The forearm of a paint robot is a hollow beam, 693 mm long between two end flanges that are welded to it, and we make 200 a year. Measured from its long axis, a 60 mm shaft turns in the middle, an 8 mm air hose lies 52 mm below, and the flanges' M10 screws, with 16 mm heads, stand at the corners of a 122 mm square and must be reachable from the side. Two flat plates clamp a valve block on from above and below with M10 bolts at ±75 mm to the sides, and a small plate needs four M4 threads, 52 × 38 mm apart, on one side. The wrist and its load weigh 25 kg, 865 mm from the rear end; the elbow drive can put at most 3,000 N m into the beam.

Round the axis the hose needs 56 mm of room, the clamp wants flat sides less than 140 mm apart, to pass between its bolts, and the screws need free corners. An eight-sided section answers all three: 130 mm across the flats, with the main flats 76 mm wide. The slanting sides pass the screw heads with about 5 mm to spare, where a square tube would cover them.

The wall is 5 mm, which gives a second moment of 5.0 × 10⁶ mm⁴. At 3,000 N m the stress is 3 × 10⁶ × 65 / 5.0 × 10⁶ = 39 MPa, modest even for 6061 softened by welding. The 25 kg bend it by about 0.15 mm. The tube weighs 4.1 kg.

Two hundred pieces are about 140 m of section a year, enough to order an extrusion with its own die. Each length is then only sawn, and tapped for the small plate through the 5 mm wall. It is painted after welding.

The model, in FreeCAD:

```python
"""Forearm tube. Its long axis is z, and y is up; the rear end lies at z = -365, the wrist's end at z = -1058."""

import FreeCAD as App
import Part
from FreeCAD import Vector

FOREARM_LENGTH = 1230
HOUSING_FRONT = -345
FOREARM_AF, FOREARM_FLAT, FOREARM_WALL = 130, 76, 5
FLANGE_THICK = 20
BLOCK_REAR = 152
DATA_SCREWS = (52, 38)
DATA_X = -986
X = Vector(1, 0, 0)


def octagon(across, corner):
    a, b = across / 2, across / 2 - corner
    return [(a, -b), (a, b), (b, a), (-b, a), (-a, b), (-a, -b), (-b, -a), (b, -a)]


def lift(points, z0, z1):
    """Extrudes an outline of the XY plane from z0 to z1."""
    corners = [Vector(x, y, z0) for x, y in points]
    face = Part.Face(Part.makePolygon(corners + corners[:1]))
    return face.extrude(Vector(0, 0, z1 - z0))


def drill(shape, points, way, d, depth):
    return shape.cut([Part.makeCylinder(d / 2, depth + 1, p - way, way) for p in points])


FOREARM_ENDS = (BLOCK_REAR + FLANGE_THICK - FOREARM_LENGTH, HOUSING_FRONT - FLANGE_THICK)
FOREARM_SECTION = octagon(FOREARM_AF, (FOREARM_AF - FOREARM_FLAT) / 2)
FOREARM_HOLLOW = octagon(FOREARM_AF - 2 * FOREARM_WALL, (FOREARM_AF - FOREARM_FLAT) / 2 - 3)
DATA_HOLES = [
    Vector(-FOREARM_AF / 2, j * DATA_SCREWS[1] / 2, DATA_X + i * DATA_SCREWS[0] / 2)
    for i, j in ((1, 1), (-1, 1), (-1, -1), (1, -1))
]

tube = lift(FOREARM_SECTION, *FOREARM_ENDS)
tube = tube.cut(lift(FOREARM_HOLLOW, *FOREARM_ENDS))
tube = drill(tube, DATA_HOLES, X, 4, FOREARM_WALL + 1)

result = tube
Part.show(result)
```
